Design the front plate of a 22 kg battery cartridge, through which the whole cartridge is pulled from its bay. It closes an opening 119 mm wide and 150 mm high. With x from its left edge and z from the case's underside, floor and top have tabs behind it with 3.3 mm holes at x = 8, 59.5 and 111, z = 7 and 143. A handle is fixed by 4 mm rivets at x = 22.2 and 108.8, z = 40 and 53, and pulls with up to 875 N. The back of its bar is only 11 mm in front of the plate, yet fingers reaching in from above need 18 mm. Battery blocks begin 15.6 mm behind the plate's outer face, with foam in between. At z = 30 and 120, a neighbour's tongues, 12 mm wide, step behind the right edge. Gas must escape here too. The yearly quantity is 20,000.

Fingers lack 7 mm, so the plate needs a recess. It is 9 mm deep, which gives 20 mm over its flat floor and still leaves 5.4 mm for foam behind. The floor is 51 x 93 mm before its edges are rounded, and the walls slope at 45 degrees, so that 1.2 mm galvanised steel DX51D can be stretched into shape after blanking. Close to the handle's legs the room falls short of 18 mm.

Seven 5 mm vents go through the left slope, above the handle, and are pierced after forming so that they stay round.

The handle sits low, so the lower three rivets take 71% of 875 N, on average 207 N each. Their 120 degree countersinks leave 0.42 mm of full-bore sheet; at 160 MPa in shear, π x 3.3 x 0.42 x 160 is about 700 N. The heads finish nearly flush. Two notches in the right edge, 12.8 mm wide, let the tongues step behind.

The part in FreeCAD (millimetres):

```python
"""Front plate. x runs from its left edge, but z = 0 is the case's mid-height, 75 mm above its underside."""

import math
import FreeCAD as App
import Part
from FreeCAD import Vector

H = 150
T, R = 1.2, 1.2  # sheet and inside bend radius
BEND, GAP, CORNER, PLAY = T + R, 0.4, 1, 0.1
SEAM = 119
FIX = 7  # rivets from the case's top and bottom
NOTCH = 3
RIVET_XS, RIVET_D, RIVET_HEAD, RIVET_CONE = [SEAM / 2 + 51.5 * i for i in (-1, 0, 1)], 3.2, 6, 120
RECESS_X, RECESS, RECESS_DEPTH, RECESS_CORNER, RECESS_R = 65.5, (51, 93), 9, 8, 3
VENT_D, VENT_ZS = 5, [-6.3 + 7.7 * i for i in range(7)]
VENT_X = RECESS_X - RECESS[0] / 2 - RECESS_DEPTH / 2
PLATE_EDGE, PLATE_STEP, PLATE_HOOK, HOOK_W = 2, 15, 45, 12
HANDLE_Z = 46.5
HANDLE_RIVET_D, HANDLE_HOLES = 4, [(x, z) for x in (-43.3, 43.3) for z in (-6.5, 6.5)]

Y = Vector(0, 1, 0)


def round_corners(box, r):
    """The box with its four edges along y rounded."""
    return box.makeFillet(r, [e for e in box.Edges if e.BoundBox.YLength > 1])


def rim(shape, y):
    """The edges at depth y that lie within the front of the case."""
    edges = []
    for e in shape.Edges:
        c = e.CenterOfMass
        if abs(c.y - y) < 0.01 and 0 < c.x < SEAM and abs(c.z) < H / 2:
            edges.append(e)
    return edges


def patch(u0, u1, v0, v1, r):
    """A rounded block by its sides, as deep as the whole plate."""
    return round_corners(Part.makeBox(u1 - u0, RECESS_DEPTH + T, v1 - v0, Vector(u0, 0, v0)), r)


def dish(skin):
    """All that lies before the front plate's outer face (skin 0) or inner face (skin T)."""
    grow = RECESS_DEPTH + skin * math.tan(math.radians(22.5))
    width, height = RECESS[0] + 2 * grow, RECESS[1] + 2 * grow
    floor = skin + RECESS_DEPTH
    recess = Part.makeBox(
        width, 2 * RECESS_DEPTH, height, Vector(RECESS_X - width / 2, skin - RECESS_DEPTH, -height / 2)
    )
    recess = round_corners(recess, RECESS_CORNER + grow)
    recess = recess.makeChamfer(RECESS_DEPTH, rim(recess, floor))
    recess = recess.makeFillet(RECESS_R + skin, rim(recess, floor))
    front = Part.makeBox(2 * SEAM, 20, 2 * H, Vector(-SEAM / 2, skin - 20, -H)).fuse(recess)
    return front.makeFillet(RECESS_R + T - skin, rim(front, skin))


def plate_outline():
    top, step = H / 2 - PLATE_EDGE, H / 2 - PLATE_STEP
    outline = patch(BEND, SEAM - T, -top, top, CORNER).fuse(patch(0, SEAM, -step, step, CORNER))
    for z, width in ((PLATE_HOOK, HOOK_W + 2 * GAP), (step + T, 2 * T)):
        for way in (-1, 1):
            outline = outline.cut(
                patch(SEAM - NOTCH, SEAM + NOTCH, way * z - width / 2, way * z + width / 2, T / 2)
            )
    return outline.removeSplitter()


RIVETS = [(x, way * (H / 2 - FIX)) for way in (-1, 1) for x in RIVET_XS]
HANDLE_RIVETS = [(RECESS_X + x, HANDLE_Z - H / 2 + z) for x, z in HANDLE_HOLES]

plate = plate_outline().common(dish(T)).cut(dish(0))

vent_axis = Vector(1, -1, 0).normalize()
for z in VENT_ZS:
    start = Vector(VENT_X, RECESS_DEPTH / 2, z) - vent_axis * (2 * T)
    plate = plate.cut(Part.makeCylinder(VENT_D / 2, 4 * T, start, vent_axis))

head_depth = RIVET_HEAD / 2 / math.tan(math.radians(RIVET_CONE / 2))
for x, z in RIVETS:
    at = Vector(x, 0, z)
    plate = plate.cut(Part.makeCylinder((RIVET_D + PLAY) / 2, 2 * T, at, Y))
    plate = plate.cut(Part.makeCone(RIVET_HEAD / 2, 0, head_depth, at, Y))

for x, z in HANDLE_RIVETS:
    plate = plate.cut(Part.makeCylinder((HANDLE_RIVET_D + PLAY) / 2, 2 * T, Vector(x, 0, z), Y))

result = plate.removeSplitter()
Part.show(result)
```
